- Carries torque from a gearmotor to two chain sprockets: 105 N m continuous, 300 N m peak, reversing.
- All positions are from the middle between the two chains.
- Sprockets: bore 38 mm, hubs from 18.7 to 60.7 mm on each side, keyways 10 mm wide.
- Gearbox side: hollow shaft, bore 35 mm, from 90.7 to 175 mm, keyway 10 mm wide.
- Other side: bearing ring, bore 25 mm, from 90.7 to 124.8 mm, held by grub screws.
- Rails with 42 mm bores stand from 65 to 77 mm on both sides; the shaft must pass through them.
- The chains pull up to 4.9 kN together, across the shaft.
- Keys are 8 mm high. Indoor use, 48 a year.

At peak torque the gearbox key pushes with 300/0.0175 = 17 kN. A 70 mm key with rounded ends bears on 60 mm of length and 3 mm of height in the hub, so it sees 95 MPa. Each sprocket takes half the torque on a 40 mm key, at 88 MPa. Because this load reverses, I use 42CrMo4, turned from both ends.

A 46 mm collar in the middle sets both sprockets, which slide on from either end against it. The 38 mm seats run out to 88 mm, through the rails' bores. From there the shaft is 35 mm on the gearbox side and 25 mm on the bearing side. Both shoulders stay 2.7 mm short of their neighbours, so the grub screws alone fix the shaft along its axis and nothing is clamped twice.

All three keyways are 10 mm wide, 5 mm deep and in line, so one set-up mills them.

The part in FreeCAD (millimetres):

```python
"""Drive shaft."""

import FreeCAD as App
import Part
from FreeCAD import Vector

CHAIN_X = 23
TOOTH_WIDE = 8.6
MODULE_IN = 77
MODULE_T = 12
MODULE_OUT = MODULE_IN + MODULE_T
JOURNAL_D = 25
GEAR_BORE = 35
SEAT_D = 38
COLLAR_D = 46
KEY_W = 10
KEY_DEEP = 5
KEY_L = 40
GEAR_KEY_L = 70
COLLAR_X = CHAIN_X - TOOTH_WIDE / 2
SEAT_X, SHAFT_X, GEAR_END_X = MODULE_OUT - 1, MODULE_OUT + 36, MODULE_OUT + 80  # the shoulders stay 2.7 clear of bearings and gearbox; grub screws, set last, locate each shaft
KEY_X, GEAR_KEY_X = COLLAR_X + 21.5, MODULE_OUT + 41


def turned(profile):
    """A solid of revolution about z, from its (radius, z) corners."""
    points = [Vector(r, 0, z) for r, z in profile]
    face = Part.Face(Part.makePolygon([*points, points[0]]))
    return face.revolve(Vector(0, 0, 0), Vector(0, 0, 1), 360)


def shaft_half(end, journal_d):
    """Radius and place of the corners of a sprocket shaft, from its collar to one end."""
    journal, seat, collar = journal_d / 2 - 0.01, SEAT_D / 2 - 0.01, COLLAR_D / 2
    return [(collar, COLLAR_X - 1), (collar - 1, COLLAR_X), (seat, COLLAR_X), (seat, SEAT_X - 0.5), (seat - 0.5, SEAT_X), (journal, SEAT_X), (journal, end - 1), (journal - 1, end), (0, end)]


BEARING_END, GEARBOX_END = shaft_half(SHAFT_X, JOURNAL_D), shaft_half(GEAR_END_X, GEAR_BORE)
IDLER_KEYWAYS = [(KEY_X, SEAT_D, KEY_L), (-KEY_X, SEAT_D, KEY_L)]
DRIVE_KEYWAYS = [*IDLER_KEYWAYS, (-GEAR_KEY_X, GEAR_BORE, GEAR_KEY_L)]
far_end = GEARBOX_END
keyways = DRIVE_KEYWAYS

shaft = turned([*[(r, -z) for r, z in far_end[::-1]], *BEARING_END])
for z, d, long in keyways:
    x, w, s = d / 2 - KEY_DEEP, KEY_W / 2, (long - KEY_W) / 2
    a, b = Vector(x, w, z - s), Vector(x, w, z + s)
    c, e = Vector(x, -w, z + s), Vector(x, -w, z - s)
    slot = Part.Wire([
        Part.LineSegment(a, b).toShape(),
        Part.Arc(b, Vector(x, 0, z + long / 2), c).toShape(),
        Part.LineSegment(c, e).toShape(),
        Part.Arc(e, Vector(x, 0, z - long / 2), a).toShape(),
    ])
    shaft = shaft.cut(Part.Face(slot).extrude(Vector(KEY_DEEP, 0, 0)))

result = shaft
Part.show(result)
```
